The roof of our box substation is a welded sheet shell with a low ridge, and each end needs closing.

Measure from the middle of the end, at the outer plane and the top of the trim band below. That band is 1.5 mm sheet and leans inward, so its top edge lies 10 mm behind the outer plane. The roof sheet's underside is 40 mm up at the eaves, 1,505 mm to each side, and rises at 7.5 degrees to 238 mm at the ridge. The sheet ends flush with the outer plane. At both eaves a long fascia, 1.5 mm thick, runs past with its outer face at 1,505 mm and should cover the raw edge. Its inward foot, 42 mm deep, is mitred at 45 degrees at the corner, and the bend above that foot stops 8 mm short of the outer plane.

Snow is 2.5 kN/m2. The nearest rafter is 230 mm in, so this part takes a strip 115 mm wide. It is outdoors and in full view. Two per station, 600 a year.

The end must close a flat triangle, hold up the roof's edge and join the band below it. One piece of 1.5 mm DC01 does this, laser-cut to the roof line and folded once along the bottom.

The face is 3,007 mm wide, so the eave fascias cover its raw ends. The bend below it is just as wide, 1,503.5 mm to each side. If it stopped at 1,497 mm, where the foot's mitre starts, it would leave an 8 mm hole at each bottom corner. Its end is still open to the side, 8 - 1.5 = 6.5 mm square, because the fascia's bend stops short too, and a weld can't bridge that in 1.5 mm sheet. So the fascia's designer is asked for a tab: over the fascia's last 8 mm at each end, its upright sheet is to run on down flat, 8 mm long, to the level of the foot. The tab covers the end of the bend, and the corner weld then has only seams to close. Until the fascia has it, the corners stay open to the side. The face's top edge follows the 7.5 degree slope, from 40 mm at the eaves to 238 mm at the ridge, and the roof sheet lies on it and is welded.

The band's top edge is 10 mm behind the face, so a plain sheet would miss it. The foot folds inward 42 mm, rests on that edge and stiffens the long bottom line. Its ends are mitred at 45 degrees to meet the fascias' feet.

Snow puts 2.5 x 0.115 = 0.29 kN/m on it. Even if it spanned the full width alone, the worst place is about 250 mm from the eaves, where it is 73 mm high: 0.29 x 250 x 2,760 / 2 / 1,332 = 75 MPa.

CAD program (CadQuery, mm):

```python
"""Gable."""

from math import radians, tan
import cadquery as cq

SKIN_T = 2
LIGHT_T = 1.5
SKIN_R = 3
ROOF_W = 3010
ROOF_PITCH = 7.5
BAND = 42
BANDS = 3
FASCIA_H, SLOPE = BANDS * BAND - SKIN_T, tan(radians(ROOF_PITCH))
FASCIA_FOOT = 42


def roof_line(y):
    """Height of the roof sheet's underside above the foot of the lowest trim band, which is 84 mm below this part's foot."""
    return FASCIA_H + (ROOF_W / 2 - abs(y)) * SLOPE


knee = 8
bend = SKIN_R + LIGHT_T
edge, foot = ROOF_W / 2 - LIGHT_T, (BANDS - 1) * BAND

# the bend between the upright sheet and its foot, as wide as the sheet; its ends stay open to the side until the eave fascias have their tabs
fold = (
    cq.Workplane("YZ")
    .moveTo(knee, 0)
    .lineTo(bend, 0)
    .tangentArcPoint((0, bend), relative=False)
    .lineTo(0, knee)
    .lineTo(LIGHT_T, knee)
    .lineTo(LIGHT_T, bend)
    .tangentArcPoint((bend, LIGHT_T), relative=False)
    .lineTo(knee, LIGHT_T)
    .close()
    .extrude(edge, both=True)
)

# the foot, folded inward and mitred at the corners
flange = (
    cq.Workplane("XY")
    .polyline([
        (knee - ROOF_W / 2, knee),
        (ROOF_W / 2 - knee, knee),
        (ROOF_W / 2 - FASCIA_FOOT, FASCIA_FOOT),
        (FASCIA_FOOT - ROOF_W / 2, FASCIA_FOOT),
    ])
    .close()
    .extrude(LIGHT_T)
)

# the upright sheet, up to the roof; the outer plane is y = 0
sheet = (
    cq.Workplane("XZ")
    .polyline([(-edge, knee), (edge, knee), *[(x, roof_line(x) - foot) for x in (edge, 2, -2, -edge)]])
    .close()
    .extrude(-LIGHT_T)
)

result = sheet.union(fold).union(flange)
```
